- Stiffens the edge of a round hatch in the underside of a UAV's right wing, and holds the hatch's cover, which carries the aileron servo.
- Datum: the hatch's centre; x along the span, y aft.
- Lower skin: ASA, 0.8 thick, slightly curved, with a hole of 88.
- Cover: 87 in diameter, 1.8 thick, to lie nearly flush. It has four 3.2 mm holes on a circle of 80, 35° either side of the x axis, and is turned 7.4° in plan to follow the aileron's hinge line.
- The servo on it needs a clear circle of 67.
- Neighbours inside: ribs leave 58 to each side; a spar web stands at y = -45 and a hinge strip at y = 64, which slants with the hinge line to y = 57 at the outboard rib.
- Stalled, the servo pulls its rod with 116 N, fore and aft, 21 outboard of the hatch's centre and 15 below the cover's seat.
- 20 a year.

The sheet is too thin to hold screws, so a frame is bonded inside it. Its sole must follow the wing's curve while its seat must be flat for the cover, and bosses stand on top. Powder-printed PA12 gives all three in one piece without tools.

The plate is 112 mm wide. It is 3.6 mm thick at its front edge, 3.2 at its rear and up to 3.9 between, as its top is straight over the curved sole. Ahead there is little room: it starts against the spar web, 1 mm past the hole. Behind, it ends 5 mm past the hole, though the hinge strip leaves 13 or more. So the main glue land is at the sides, 12 mm wide beyond the hole.

A flat recess of 88 mm takes the cover. Inside it a 72 mm bore leaves the servo over 2 mm all round. Four bosses, 7.2 mm in diameter and 9 mm tall, have 2.3 mm pilot holes for 2.9 mm tapping screws. The rod's 116 N comes to 29 N of shear at each on average. As it pulls 21 mm off the centre, it adds 116 x 21 / (4 x 40) = 15 N round the circle, which makes about 42 N at the outboard screws. Its 15 mm below the seat add a pull of about 116 x 15 / (4 x 23) = 19 N along a screw.

CAD program (CadQuery, mm):

```python
"""Right servo frame, built as the left one and mirrored.

The origin is at the wing's leading edge on the aircraft's middle plane: x to the left wing, y aft, z up.
The hatch's centre is at x = -780, y = 167.
"""

from math import atan2, cos, degrees, pi, radians, sin
import cadquery as cq

BOND = 0.15  # glue line
PANEL_END = 1410
KINK = 520
ROOT_CHORD, TIP_CHORD, TIP_LEAD = 330, 170, 45
THICKNESS, CAMBER = 0.13, 0.02
SKIN, TRAILING_EDGE = 0.8, 1.2
FLAP = 55
FLAP_T = 12
HINGE_Z = 3
BAY_X, BAY_Y, BAY_D, BAY_BORE, BAY_SCREWS = 780, 167, 88, 72, 80
PILOT = 2.3
SWEEP = degrees(atan2(ROOT_CHORD - TIP_LEAD - TIP_CHORD, PANEL_END - KINK))  # of the hinge line, forward


def naca_half(u):
    """Half the thickness of a four-digit section of unit chord and unit thickness."""
    return 5 * (0.2969 * u**0.5 - 0.126 * u - 0.3516 * u**2 + 0.2843 * u**3 - 0.1015 * u**4)


def naca(u, side):
    mean = CAMBER * (1 - ((u - 0.4) / (0.4 if u < 0.4 else 0.6)) ** 2)
    return mean + side * THICKNESS * naca_half(u)


def foil(t, lead, chord, side):
    """The section from its leading edge (t = 0) to the hinge line (1), where it meets the flap strip."""
    run = 1 - cos(pi * t / 2)
    fixed = chord - FLAP
    blend = HINGE_Z + side * FLAP_T / 2 - chord * naca(fixed / chord, side)
    return cq.Vector(lead + fixed * run, chord * naca(fixed * run / chord, side) + blend * run**3)


def under(curve, t, side, inset):
    """The point inset under a section's upper or lower curve."""
    along = (curve(t + 1e-4) - curve(max(t - 1e-4, 0))).normalized() if t else cq.Vector(0, side)
    return curve(t) + cq.Vector(along.y, -along.x) * (side * inset)


def taper(x):
    return max(x - KINK, 0) / (PANEL_END - KINK)


def wing_point(x, t, side, inset=0.0):
    share = taper(x)
    return under(lambda t: foil(t, 0, ROOT_CHORD, side) * (1 - share) + foil(t, TIP_LEAD, TIP_CHORD, side) * share, t, side, inset)


def hinge_y(x):
    return wing_point(x, 1, 1).x


def wing_z(x, y, side, inset=0.0):
    """The height of the upper or lower surface."""
    if y > hinge_y(x):
        start = wing_point(x, 1, side).y
        return start + (side * TRAILING_EDGE - start) * (y - hinge_y(x)) / FLAP - side * inset
    low, high = 0, 1
    for _ in range(24):
        t = (low + high) / 2
        low, high = (t, high) if wing_point(x, t, side, inset).x < y else (low, t)
    return wing_point(x, t, side, inset).y


BAY_SLOPE = degrees(atan2(wing_z(BAY_X, BAY_Y + 30, -1) - wing_z(BAY_X, BAY_Y - 30, -1), 60))
BAY = cq.Plane(
    cq.Location(cq.Vector(BAY_X, BAY_Y, wing_z(BAY_X, BAY_Y, -1, SKIN) + 0.8))
    * cq.Location(cq.Vector(0, 0, 0), cq.Vector(0, 0, 1), -SWEEP)
    * cq.Location(cq.Vector(0, 0, 0), cq.Vector(1, 0, 0), BAY_SLOPE)
)
BAY_SCREW_SPOTS = [(BAY_SCREWS / 2 * cos(radians(a)), BAY_SCREWS / 2 * sin(radians(a))) for a in (35, 145, 215, 325)]


def make_left_servo_frame():
    """Bonded inside the lower skin round the aileron servo's bay"""
    half, front, rear = 56, BAY_Y - BAY_D / 2 - 1, BAY_Y + BAY_D / 2 + 5
    stations = [front + (rear - front) * k / 4 for k in range(5)]
    sections = []
    for x in (BAY_X - half, BAY_X + half):
        sole = [(y, wing_z(x, y, -1, SKIN + BOND)) for y in stations]
        section = (
            cq.Workplane("YZ", origin=(x, 0, 0))
            .spline(sole)
            .lineTo(rear, sole[-1][1] + 3.2)
            .lineTo(front, sole[0][1] + 3.6)
            .close()
        )
        sections.append(section.val())
    frame = cq.Workplane(obj=cq.Solid.makeLoft(sections))

    bosses = cq.Workplane(BAY).pushPoints(BAY_SCREW_SPOTS).circle(3.6).extrude(9)
    pilots = cq.Workplane(BAY).pushPoints(BAY_SCREW_SPOTS).circle(PILOT / 2).extrude(10, both=True)
    recess = cq.Workplane(BAY).circle(BAY_D / 2).extrude(-5)
    bore = cq.Workplane(BAY).circle(BAY_BORE / 2).extrude(15, both=True)
    return frame.union(bosses).cut(pilots).cut(recess).cut(bore)


result = make_left_servo_frame().mirror("YZ")
```
